- Closes the gap between a launcher's fixed neck and its tilting head, so that no ball or finger gets in.
- Datum: tilt axis, in side view: first number to the rear, second up, in mm.
- Neck rim: an oval 120 mm wide, from (9, −70) in front to (97, 1) at the back. It ends in a 5 mm spigot with a 1.2 mm barb.
- Head opening at mid position: 114 mm wide, from (−34, −45) to (59, 39), in a shell 2.5 mm thick that closes round it in two halves.
- From there the head tilts 24° up and 36° down. The gap then runs from 17 to 72 mm in front, and from 29 to 97 mm at the back.
- It should add little to the 1.6 N m tilt drive's load.
- Visible; indoors. 2,000 a year.

The gap changes by more than 50 mm in front and almost 70 mm at the back, so a plain sleeve would tear or buckle. A bellows of three folds takes it up by unfolding.

Each side gets the depth it needs. At the back the folds are 15 mm deep: unfolded, about √(54² + 90²) = 105 mm against the 97 needed. In front 9 mm deep gives about 74 mm against 72. The sides, near the tilt axis, get 7 mm.

Silicone with a 1 mm fold wall bends easily and can be stripped off the mould's core over its own folds. It is moulded in the mid position's shape, so it is relaxed there.

The cuff is 1.4 to 1.6 mm thick and slightly undersized, and stretches over the neck's barb. At the other end, a groove takes the edge of the head's shells, which trap the lip as they close. That end needs no glue or clamp.

The cuff does need glue. It is only 0.4 mm undersized on each side, and without glue would slip off over the barb at a stretch of (0.4 + 1.2)/58 = 2.8%. In silicone of about 2 MPa, with a section of 7.5 mm², that is a tension of 0.42 N, which presses on the spigot with 2π × 0.42 = 2.6 N in all. A pull of a few newtons would strip it, and a finger pulls harder. So the cuff is glued to the spigot all round with neutral-cure silicone adhesive, of a grade that bonds ABS, the neck's plastic. This is done once the neck's two halves are screwed together, and the head then stays at mid position, where the collar is relaxed, until the glue has cured. To part the neck's halves again, the glue must be cut.

The part in CadQuery (millimetres):

```python
"""Collar. A bellows that shuts the neck at every tilt: its cuff is stretched over the neck's barb and glued there, and the head shells close in the groove of its lip.

The rows of BOWL and NECK count y to the rear from the pan axis and z up from the table; the tilt axis lies at PIVOT.
The finished solid has its origin in the middle of the neck's rim, 53 behind and 34.5 below the tilt axis.
Its y runs along the rim to the back, and its z square to the rim toward the head, 39 degrees forward of upright."""

import math
import cadquery as cq

WALL = 2.5
TILT = 16
PATH_R = 60
PIVOT_Z = 247
ELBOW_GAP = 3
ELBOW_TURN = 90 - TILT
PIVOT_Y = -PATH_R * (1 - math.cos(math.radians(ELBOW_TURN))) - ELBOW_GAP * math.cos(math.radians(TILT))
PIVOT = (PIVOT_Y, PIVOT_Z)
BOWL = [(-57, 69.5, 66, 69.5, 57, 2), (-58, 75, 81, 75.5, 70, 2.1), (-61, 94, 94, 88, 90, 2.3), (-67, 124, 100, 103, 104, 2.5)]
NECK = [BOWL[-1], (-62, 126, 104, 120, 92, 2.65), (-51, 132, 102, 140, 68, 2.7), (-44, 144, 91, 171, 62, 2.3), (-41, 163, 71, 215, 61, 2.3), (-37, 177, 51, 248, 60, 2.3)]
NECK_SPIGOT, NECK_BARB, CUFF_WALL, CUFF_STRETCH = 5, 1.2, 1.6, 0.4
FOLDS, FOLD_DEPTH, FOLD_WALL = 3, (9, 7, 15), 1
COWL_BACK = (79, -62)
COWL_CUT = 32
NAPE_SPAN, NAPE_HALF = (-155, -30), 57  # the collar's opening in the head's back, measured from the cowl's top
HEAD_IN_TURRET = cq.Location((0, *PIVOT), (1, 0, 0), ELBOW_TURN)


def polar(radius, angle, about=(0, 0)):
    return (about[0] + radius * math.cos(math.radians(angle)), about[1] + radius * math.sin(math.radians(angle)))


def row_plane(row):
    front, back = cq.Vector(0, *row[:2]), cq.Vector(0, *row[2:4])
    return cq.Plane(origin=(front + back) * 0.5, xDir=(1, 0, 0), normal=cq.Vector(1, 0, 0).cross(back - front))


def ring(row, inset=0.0, lift=0.0):
    """The outline of a row, set in and raised along its own normal."""
    wide, long, full = row[4] - inset, math.dist(row[:2], row[2:4]) / 2 - inset, row[5]
    ways = [polar(1, 180 + 22.5 * k) for k in range(16)]
    points = [cq.Vector(wide * c, long * s) * (abs(c) ** full + abs(s) ** full) ** (-1 / full) for c, s in ways]
    outline = cq.Wire.assembleEdges([cq.Edge.makeSpline(points, periodic=True, parameters=list(range(17)))])
    return outline.moved(row_plane(row).location * cq.Location((0, 0, lift)))


def skinned(runs):
    """A solid that is smooth through each run of rings, with a crease from run to run."""
    sides = [face for run in runs for face in cq.Solid.makeLoft(list(run)).Faces() if face.geomType() != "PLANE"]
    ends = [cq.Face.makeFromWires(runs[0][0]), cq.Face.makeFromWires(runs[-1][-1])]
    return cq.Solid.makeSolid(cq.Shell.makeShell([ends[0], *sides, ends[1]]))


COLLAR_AT = row_plane(NECK[-1]).location
HEAD_BACK = cq.Location((0, *COWL_BACK), (1, 0, 0), -COWL_CUT)


def nape_row(frame):
    front, back = ((frame * HEAD_BACK * cq.Location((0, along, 0))).toTuple()[0] for along in NAPE_SPAN)
    return (*front[1:], *back[1:], NAPE_HALF, NECK[-1][5])


def fold_ring(share, inset):
    """A section of the bellows, at a share of the way from its cuff to the head: fat crests between narrow roots."""
    phase = math.tau * FOLDS * share
    along, deep = (phase + 0.35 * math.sin(phase) + 0.3 * math.sin(2 * phase)) / (math.tau * FOLDS), (1 - math.cos(phase)) / 2
    slope = math.atan2(2.2 * math.sin(phase), 1 + 0.35 * math.cos(phase) + 0.6 * math.cos(2 * phase))
    row = [a + (b - a) * along for a, b in zip(NECK[-1], nape_row(HEAD_IN_TURRET))]
    lie = math.degrees(math.atan2(row[3] - row[1], row[2] - row[0]))
    front, side, back = (deep * depth for depth in FOLD_DEPTH)
    row = (*polar(front, lie, row[:2]), *polar(-back, lie, row[2:4]), row[4] - side, row[5])
    cuff = CUFF_STRETCH - CUFF_WALL - NECK_BARB
    return ring(row, cuff * (1 - along) + inset * math.cos(slope), (NECK_SPIGOT + 1) * (1 - along) - 2 * along - inset * math.sin(slope))


def collar_body(inset, cuff, lip):
    """Cuff and lip are steps of inset and lift, on the neck and on the head's back."""
    folds = [[fold_ring((half + k / 6) / (2 * FOLDS), inset) for k in range(7)] for half in range(2 * FOLDS)]
    cuff = [ring(NECK[-1], *step) for step in cuff] + folds[0][:1]
    lip = folds[-1][-1:] + [ring(nape_row(HEAD_IN_TURRET), *step) for step in lip]
    return skinned([*zip(cuff, cuff[1:]), *folds, *zip(lip, lip[1:])]).moved(COLLAR_AT.inverse)


def collar_bodies():
    """The collar as a solid, and the room inside it, which runs past both ends."""
    lip = [(-3, -1.4), (-3, 0.2), (0, 0.3), (0, WALL + 0.3), (-2.5, WALL + 0.4), (-2.2, WALL + 1.8)]
    seat = [(CUFF_STRETCH + 0.2, -1), (CUFF_STRETCH - NECK_BARB, NECK_SPIGOT)]
    return collar_body(0, [(CUFF_STRETCH - CUFF_WALL, 0)], lip), collar_body(FOLD_WALL, seat, [(CUFF_WALL, WALL + 3)])


skin, room = collar_bodies()
result = cq.Workplane(obj=skin).cut(room, clean=False)
```
